Requirements for the hub of a finger joint in a prosthetic hand. It takes the torque from a slip ring to two side plates, and turns on a fixed pin.

1. Pin: steel, 3 mm in diameter, fixed in a housing whose cheeks are 6.5 mm apart.
2. Slip ring: 9 mm bore, 4 mm wide, in the middle of the length.
3. Side plates: steel, 1 mm thick, with 4.3 mm between their inner faces. They are pushed on from the ends after the ring. The shape of their holes follows this part.
4. Torque: 4 N m, shared by the plates, in both directions and without play.
5. Tooth force from the wheel round the ring: up to 533 N, across the pin.
6. Slow swinging through 90° or less, in grease, with no room for a separate bearing.
7. 1,200 a year.

With no room for a bearing, the hub is its own: phosphor bronze, turned and reamed to 3.05 mm. Over its 6.4 mm length the tooth force gives 533 / (3 × 6.4) = 28 MPa on the pin, moderate for slow, greased bronze. The ends run against the housing's cheeks with 0.1 mm of play in all.

The middle is a plain drum, 4.3 mm long and 9.02 mm across, so the ring is a press fit. Its shoulders set the distance between the plates.

Each end is milled to a hexagon, 7.02 mm across flats. Two flats would be quicker to mill, but a hexagon spreads 2 N m per plate over six faces, at about 190 MPa on half of each, over the 0.85 mm of a plate's thickness that the chamfer leaves in contact. The 0.02 mm of interference removes play. The hexagon fits inside the ring's 9 mm bore, so the ring passes over it, and 2 mm of wall remain between flats and bore. Small chamfers of 0.2 mm start the plates.

The model, in FreeCAD:

```python
"""Wheel hub. The knuckle's bearing, and the inner half of its clutch."""

import math

import FreeCAD as App
import Part
from FreeCAD import Vector

PRESS = 0.02  # interference of a turned piece in a reamed hole
PLAY = 0.05  # running clearance, mostly added to the bore
HUB_D, HUB_AF, HUB_L, PLATE_GAP = 9, 7, 6.4, 4.3  # the hub's hexagons drive the plates, and its ends bear on the housing's cheeks
AXLE_D = 3


def turned(profile):
    """A solid of revolution from (radius, height) points."""
    points = [Vector(r, 0, h) for r, h in profile]
    return Part.Face(Part.makePolygon(points + points[:1])).revolve(Vector(0, 0, 0), Vector(0, 0, 1), 360)


def sleeve_profile(bore, outer, length, edge=0.2):
    r, big = bore / 2, outer / 2
    return [(r, -length / 2), (big - edge, -length / 2), (big, edge - length / 2), (big, length / 2 - edge), (big - edge, length / 2), (r, length / 2)]


def hexagon(across_flats, z):
    r = across_flats / 2 / math.cos(math.radians(30))
    points = [Vector(r * math.cos(math.radians(a)), r * math.sin(math.radians(a)), z) for a in range(0, 360, 60)]
    return Part.Face(Part.makePolygon(points + points[:1]))


hub = turned(sleeve_profile(AXLE_D + PLAY, HUB_D + PRESS, PLATE_GAP))
hub = hub.fuse(hexagon(HUB_AF + PRESS, -HUB_L / 2).extrude(Vector(0, 0, HUB_L))).removeSplitter()
hub = hub.makeChamfer(0.2, [e for e in hub.Edges if abs(abs(e.CenterOfMass.z) - HUB_L / 2) < 1e-4])
hub = hub.cut(Part.makeCylinder((AXLE_D + PLAY) / 2, HUB_L + 2, Vector(0, 0, -HUB_L / 2 - 1)))

result = hub
Part.show(result)
```
